The face of a 4U rack case: it lets in cooling air and carries handles and controls. x from the middle, z from the case's underside, y back from the outer face; mm.

- Body: sides' outer faces x ±214, floor top z 1. M3 screws from below at x 0, ±140, y 8. M4 ear screws pass through the sides at y 10.5, z 22.5–154.5 by 44.
- Lid 0.8 thick slides in on ledges at z 174. Height limit 177.
- Handles 13 wide: M4 at x ±202.5, z 18.5 and 158.5.
- Fan screws to reach with a driver, 15 behind: x ±52.5, ±92, ±197; z 13, 118.
- Circuit board, front 12 behind the face: USB socket 14.5 × 15.6 at x 132.5, z 154; 3 mm lamps x 145 and 5.6 mm buttons x 155, both z 149, 157; M2.5 standoffs, 4.2 holes, at 122.3, 140.3 and 158.8, 165.7.
- Air 77 l/s, at least 40% open. Earthed. 3,000 a year.

Air and appearance set the face, so I take 1.5 mm DC01 steel, punched, folded and powder coated. Holes of 5.5 mm at 7 mm pitch leave webs of 1.5 mm, one sheet thickness, for the cluster punch. The 1,043 holes give 248 cm², about 54% of the field, and pass 77 l/s at 3.1 m/s.

Twelve 7.5 mm holes admit fan screws and a driver. The outer ones move in to x = ±194 and down 1.5 mm to keep off the handles' feet.

The top flange ends at z = 177, so its underside is 1.5 mm above the ledges and the lid has 0.7 mm of play. Side flanges 17 deep lie outside the body, where the ear screws clamp them. They are masked from paint to conduct. The lower flange lies on the floor and has three tapped collars. The USB opening is 0.4 mm larger a side than the socket, and button holes are 6.4 mm.

The model, in CadQuery:

```python
"""Front panel. Its side flanges lie outside the body, bare of paint to earth the ears; the lid slides under its top flange.

x and z are as in the brief; the outer face is y = DEPTH, and +y points forward, out of it.
"""

import math
import cadquery as cq

WIDTH = 428
DEPTH = 650
T, R = 1, 1  # the body's sheet and inside bend radius
HEAVY_T, HEAVY_COLLAR_H = 1.5, 1.3  # this panel's sheet, which is also its inside bend radius; height of its tapped collars
BEND, HEAVY_BEND = R + T, 2 * HEAVY_T
FIT = 0.2  # a side, between bent pieces that nest; their screws draw the sides up
INSIDE = WIDTH / 2 - T
SPAN = INSIDE - FIT  # half the length of what stands between the sides
FLANGE = 15
FLANGE_SCREW = 8
CLEAR_M4 = 4.5
RACK_U = 44.45
RACK_H = 4 * RACK_U - 0.8
EAR_FLANGE = 17
EAR_SCREW_Y = 10.5
EAR_SCREW_Z = (-66, -22, 22, 66)
PANEL_X = WIDTH / 2 + FIT + HEAVY_T
MESH_D, MESH_PITCH, MESH_ROW, MESH_COUNT, MESH_Z = 5.5, 7, 6.1, (54, 20), 68
DRIVER_D, DRIVER_X, DRIVER_DROP = 7.5, 194, 1.5  # holes that pass the front fans' screws and a driver; the outer ones keep off the handles
HANDLE_X = 202.5
HANDLE_SPAN = 140
FAN_Z = 63
FAN_PITCH = 144.5
FAN_HOLES = 105
WALL_AT = (0, 635, 2.5)
PCB_T = 1.6
PCB_POST = 12
PCB_POST_D = 4.2
PCB_AT = cq.Plane(origin=(145, DEPTH - PCB_POST - PCB_T, 153), xDir=(-1, 0, 0), normal=(0, 1, 0))
PCB_SCREWS = [(22.7, -12.7), (-13.8, 12.7)]  # the clinch standoffs keep 6 from the panel's openings, and earth the USB shell
USB_AT = (12.5, 1)
USB = (14.5, 15.6, 12.6)
LAMPS = [(0, 4), (0, -4)]
LAMP_D = 3
SWITCHES = [(-10, 4), (-10, -4)]
CAP_HOLE = 6.4
X, Y, Z = cq.Vector(1, 0, 0), cq.Vector(0, 1, 0), cq.Vector(0, 0, 1)


def grid(dx, dy, nx, ny, at=(0, 0)):
    return [(at[0] + (i - (nx - 1) / 2) * dx, at[1] + (j - (ny - 1) / 2) * dy) for j in range(ny) for i in range(nx)]


FRONT_TAPS = [(x, DEPTH - FLANGE_SCREW) for x in (-140, 0, 140)]
EAR_TAPS = [(DEPTH - EAR_SCREW_Y, RACK_H / 2 + z) for z in EAR_SCREW_Z]
FANS = grid(FAN_PITCH, 0, 3, 1, (0, FAN_Z))
FAN_SCREWS = [spot for fan in FANS for spot in grid(FAN_HOLES, FAN_HOLES, 2, 2, fan)]
DRIVERS = [(math.copysign(min(abs(x), DRIVER_X), x), WALL_AT[2] + z - DRIVER_DROP * (abs(x) > DRIVER_X)) for x, z in FAN_SCREWS]
HANDLE_FEET = grid(2 * HANDLE_X, HANDLE_SPAN, 2, 2, (0, RACK_H / 2))
MESH = [(x + (j % 2 - 0.5) * MESH_PITCH / 2, z) for j, (_, z) in enumerate(grid(0, MESH_ROW, 1, MESH_COUNT[1], (0, MESH_Z)))
        for x, _ in grid(MESH_PITCH, 0, MESH_COUNT[0], 1)]
MESH = [spot for spot in MESH if min(math.dist(spot, driver) for driver in DRIVERS) > (MESH_D + DRIVER_D) / 2 + HEAVY_T]


def flange(corner, back, out, width, height, t=HEAVY_T, r=HEAVY_T):
    """A flange with its bend. corner: middle of the outside corner line; back: toward the sheet that it is bent from."""
    c = r + t
    inner, outer = c - r * math.sqrt(0.5), c - c * math.sqrt(0.5)
    return (
        cq.Workplane(cq.Plane(origin=corner, xDir=back, normal=back.cross(out)))
        .moveTo(0, height)
        .lineTo(t, height)
        .lineTo(t, c)
        .threePointArc((inner, inner), (c, t))
        .lineTo(c, 0)
        .threePointArc((outer, outer), (0, c))
        .close()
        .extrude(width / 2, both=True)
    )


middle, length, height = (T + RACK_H) / 2, 2 * (PANEL_X - HEAVY_BEND), RACK_H - T - 2 * HEAVY_BEND

# flat sheet with its round holes
panel = (
    cq.Workplane("XZ", origin=(0, DEPTH, 0))
    .moveTo(0, middle)
    .rect(length, height)
    .extrude(HEAVY_T)
    .pushPoints(HANDLE_FEET)
    .circle(CLEAR_M4 / 2)
    .cutBlind(HEAVY_T)
    .pushPoints(DRIVERS)
    .circle(DRIVER_D / 2)
    .cutBlind(HEAVY_T)
    .pushPoints(MESH)
    .circle(MESH_D / 2)
    .cutBlind(HEAVY_T)
)

# openings for the USB socket, lamps, buttons and board standoffs
openings = (
    cq.Workplane(PCB_AT)
    .pushPoints([USB_AT])
    .rect(USB[0] + 0.8, USB[1] + 0.8)
    .pushPoints(LAMPS)
    .circle((LAMP_D + 0.6) / 2)
    .pushPoints(SWITCHES)
    .circle(CAP_HOLE / 2)
    .pushPoints(PCB_SCREWS)
    .circle(PCB_POST_D / 2)
    .extrude(PCB_T + PCB_POST)
)
panel = panel.cut(openings)

# flanges
panel = panel.union(flange((0, DEPTH, RACK_H), -Z, -Y, length, FLANGE))
panel = panel.union(flange((0, DEPTH, T), Z, -Y, 2 * (SPAN - BEND), FLANGE))
for s in (-1, 1):
    panel = panel.union(flange((s * PANEL_X, DEPTH, middle), X * -s, -Y, height, EAR_FLANGE))

# ear screws, through both side flanges
panel = panel.cut(cq.Workplane("YZ").pushPoints(EAR_TAPS).circle(CLEAR_M4 / 2).extrude(PANEL_X + 1, both=True))

# tapped collars, drawn out of the bottom flange's far face
collars = cq.Workplane("XY", origin=(0, 0, T + HEAVY_T)).pushPoints(FRONT_TAPS).circle((3 + HEAVY_T) / 2).extrude(HEAVY_COLLAR_H)
taps = cq.Workplane("XY", origin=(0, 0, T)).pushPoints(FRONT_TAPS).circle(3 / 2).extrude(2 * HEAVY_T)
panel = panel.union(collars).cut(taps)

result = panel
```
